In a small hammer with a plier head, the claw half must not move relative to the handle. A pivot pin already holds it at one point; this fastener holds it at a second, 18.4 mm away. It passes through a 1.5 mm plate, the 9 mm jaw and another 1.5 mm plate, all with 3 mm holes. Squeezing the pliers hard loads it across its axis with 2.1 kN, shared by both plates. It stays outdoors in the wet and is never taken apart. We need 60,000 a year.

Nothing turns here, so the fastener can fill its holes completely: a plain rivet, set tight. It is cold headed from drawn 304 wire, which resists rust and is still soft enough to form the second head.

The 2.1 kN load is carried in double shear over 2 × 7.07 mm², about 149 MPa. Wire that yields at 450 MPa has a shear yield near 260, so the 3 mm holes are large enough, provided the wire is bought to that strength and not annealed.

The shank is 12 mm between heads, the full stack. Each head is a dome 4.2 mm across and 1.2 mm high, bearing on a 0.6 mm ring round the hole.

CAD program (FreeCAD, mm):

```python
"""Jaw rivet."""

import math

import FreeCAD as App
import Part
from FreeCAD import Vector

JAW_T = 9
PLATE_T = 1.5
RIVET_HEAD = (4.2, 1.2)
HEAD_RIM = 0.4
RIVET_D = 3
GRIP = JAW_T + 2 * PLATE_T

head_r, head_h = RIVET_HEAD[0] / 2, RIVET_HEAD[1]
dome_h = head_h - HEAD_RIM
dome_r = (head_r**2 + dome_h**2) / (2 * dome_h)

# point halfway along the dome's arc
half_angle = math.asin(head_r / dome_r) / 2
mid_x = dome_r * math.sin(half_angle)
mid_z = head_h - dome_r * (1 - math.cos(half_angle))

top = Vector(0, 0, head_h)
top_rim = Vector(head_r, 0, HEAD_RIM)
bottom_rim = Vector(head_r, 0, -GRIP - HEAD_RIM)
bottom = Vector(0, 0, -GRIP - head_h)

top_dome = Part.Arc(top, Vector(mid_x, 0, mid_z), top_rim).toShape()
side = Part.makePolygon([
    top_rim,
    Vector(head_r, 0, 0),
    Vector(RIVET_D / 2, 0, 0),
    Vector(RIVET_D / 2, 0, -GRIP),
    Vector(head_r, 0, -GRIP),
    bottom_rim,
])
bottom_dome = Part.Arc(bottom_rim, Vector(mid_x, 0, -GRIP - mid_z), bottom).toShape()
axis = Part.makeLine(bottom, top)

profile = Part.Wire([top_dome] + side.Edges + [bottom_dome, axis])
result = Part.Face(profile).revolve(Vector(0, 0, 0), Vector(0, 0, 1), 360)
Part.show(result)
```
